This part clamps a cast connector to the side of a vacuum pump and also carries air through it into the pump. One per pump, 500 a year.

Zero is the face of the pump's port. Inward, the port has an M16 × 1.5 thread 19 mm deep, and behind it a 7 mm passage. Outward, the connector fills the space from 1 to 64 mm. It is 36 mm in diameter with a 16.2 mm bore. Copper washers, 24 mm outside and 1 mm thick, lie at both of its ends and must seal against vacuum.

Air comes from above through a 12 mm hole in the connector, centred at 49 mm, after a passage of 6 mm diameter. Your part must not throttle it further, whatever angle it stops at when tight. Apart from clamping, the load is small: 1 bar on the washer's area is 45 N.

The air is moist. The base ends 98 mm from the port's face, and nothing may stick out beyond that.

A hollow bolt does both jobs, provided air can enter it at any angle.

The shank is therefore waisted to 13 mm over the full width of the connector's air hole. Air runs round the waist and in through a 5 mm cross hole, drilled right through. Its two mouths give 39 mm², and the 7.5 mm bore gives 44 mm². Both exceed the 28 mm² of the 6 mm passage upstream. The bore ends just past the cross hole, so the head stays closed and needs no seal of its own.

Elsewhere the shank is 16 mm and centres the connector. The thread reaches 16 mm into the port. A 36 mm collar covers the outer washer and ends flush with the connector. The hexagon on it ends at 78 mm, inside the base's edge.

The weakest section is the waist at the cross hole, with about 61 mm² left. At 200 MPa it still clamps with 12 kN. Free-cutting steel suits a part that is all turning and drilling, and paint protects the head. Paint doesn't reach the waist, the cross hole and the bore, and the moist air would rust them bare. So the bolt gets 15 µm of electroless nickel all over, under the paint. The bath runs through bore and cross hole and coats them like the outside. A thinner coat would leave more pores over the inclusions in free-cutting steel, and steel rusts under a pore. The nickel adds four times its thickness to the thread's pitch diameter, 60 µm. A 6g thread has room for only 32 µm, so this one is cut to 6e, which has room for 67 µm.

The model, in FreeCAD:

```python
"""Ballast bolt. A hollow bolt that clamps the banjo; z = 0 is the body's face."""

import FreeCAD as App
import Part
from FreeCAD import Vector
from math import cos, radians, sin

PLUG_D = 16  # its thread is cut to 6e, to take 0.015 of electroless nickel
WASHER_T = 1
BALLAST_Y = -269
BALLAST_BOSS_Y = -220
BALLAST_AT = BALLAST_BOSS_Y - BALLAST_Y
BANJO_D = 36
BANJO_L = 63
BOLT_FLATS, BOLT_HEAD, BOLT_COLLAR, BOLT_TOP = 29, BANJO_L + 2 * WASHER_T, BANJO_L + 5, BANJO_L + 15
BOLT_TIP, BOLT_BORE, BOLT_BORE_END = -16, 7.5, BALLAST_AT + 3
WAIST_D, WAIST_L, CROSS_HOLE_D = 13, 20, 5


def turned(profile):
    """A profile of (radius, height) revolved about the z axis."""
    points = [Vector(x, 0, z) for x, z in profile]
    face = Part.Face(Part.makePolygon(points + points[:1]))
    return face.revolve(Vector(0, 0, 0), Vector(0, 0, 1), 360)


def hexagon(flats, z0, z1, sides=6):
    """Spanner flats with chamfered corners."""
    radius = flats / 2 / cos(radians(180 / sides))
    corner = radius + 0.01
    edge = (corner - flats / 2) * 0.7
    angles = [radians(360 / sides * i) for i in range(sides)]
    points = [Vector(radius * cos(a), radius * sin(a), z0) for a in angles]
    head = Part.Face(Part.makePolygon(points + points[:1])).extrude(Vector(0, 0, z1 - z0))
    return head.common(turned([(0, z0), (flats / 2 - 0.1, z0), (corner, z0 + edge), (corner, z1 - edge), (flats / 2 - 0.1, z1), (0, z1)]))


r, low, high = PLUG_D / 2, BALLAST_AT - WAIST_L / 2, BALLAST_AT + WAIST_L / 2
waist = [(r, low), (WAIST_D / 2, low + 4), (WAIST_D / 2, high - 4), (r, high)]

bolt = turned([(0, BOLT_TIP), (r - 1, BOLT_TIP), (r, BOLT_TIP + 1), *waist, (r, BOLT_HEAD), (BANJO_D / 2, BOLT_HEAD), (BANJO_D / 2, BOLT_COLLAR), (0, BOLT_COLLAR)])
collar_rim = [e for e in bolt.Edges if isinstance(e.Curve, Part.Circle) and abs(e.CenterOfMass.z - BOLT_COLLAR) < 0.01]
bolt = bolt.makeFillet(0.4, collar_rim)
bolt = bolt.fuse(hexagon(BOLT_FLATS, BOLT_HEAD + 1, BOLT_TOP)).removeSplitter()

bore = Part.makeCylinder(BOLT_BORE / 2, BOLT_BORE_END - BOLT_TIP, Vector(0, 0, BOLT_TIP))
cross_hole = Part.makeCylinder(CROSS_HOLE_D / 2, 2 * r, Vector(0, -r, BALLAST_AT), Vector(0, 1, 0))
bolt = bolt.cut(bore).cut(cross_hole).removeSplitter()

result = bolt
Part.show(result)
```
